Four M10 bolts clamp a robot's drive unit to a 2.5 mm steel tower face, two above the unit and two below. Nobody can hold a nut behind that face. This piece provides the threads for one pair. Datum: midway between the pair, mm.
- Bolts at x = ±42, each tightened to 46 N m, about 23 kN of clamping force.
- They pass through level slots in the face, 11 high and 27 long overall. The threads must follow the bolts over the full 16 of travel.
- With the bolts out, the piece must stay in place. The face has two more level slots for this, 6 high, at x = ±21.5 and 12 further from the unit, also with 16 of travel.
- Room behind the face: 135 wide.
- Dry, but near greased chains. Robots built: 200 a year, each with two drive units, so 800 pieces.

Both threads go on one strip, so they can't turn and they move together. It is 3 mm S235, laser cut, with two 12.6 mm holes that locate M10 weld nuts on the far side. The bolts then pull the strip flat against the face, and the welds only stop the nuts from turning.

The strip is 24 mm high over an 11 mm slot, so it bears on 6.5 mm of face above and below. At 108 mm long plus 16 mm of travel it needs 124 of the 135 mm.

A tab, 57 mm wide, reaches to the second pair of slots. Two M4 threads in it take shoulder screws, on which the strip hangs and slides when the bolts are out. The piece is tumbled to take off burrs that would catch, and zinc plated after the nuts are welded.

The part in OpenSCAD (millimetres):

```openscad
// Nut strip. Carries two weld nuts behind the tower's face, and slides there on two shoulder screws.

$fn = 96;
eps = 0.01;

MOUNT_X = 42;
STRIP_T = 3;
STRIP_H = 24;
KEEPER_AT = [21.5, 12];
WELD_NUT_PILOT = 12.5;  // DIN 929, M10
KEEPERS = [for (s = [-1, 1]) [s * KEEPER_AT[0], KEEPER_AT[1]]];

module rounded_rectangle(width, height, r) {
    offset(r = r)
        square([width - 2 * r, height - 2 * r], center = true);
}

module strip() {
    difference() {
        linear_extrude(STRIP_T)
            union() {
                rounded_rectangle(2 * MOUNT_X + STRIP_H, STRIP_H, 4);
                translate([0, KEEPER_AT[1]])
                    rounded_rectangle(2 * KEEPER_AT[0] + 14, 14, 4);
            }
        for (x = [-MOUNT_X, MOUNT_X])
            translate([x, 0, -eps])
                cylinder(r = WELD_NUT_PILOT / 2 + 0.05, h = STRIP_T + 2 * eps);
        for (p = KEEPERS)
            translate([p[0], p[1], -eps])
                cylinder(r = 4 / 2, h = STRIP_T + 2 * eps);  // M4
    }
}

strip();
```
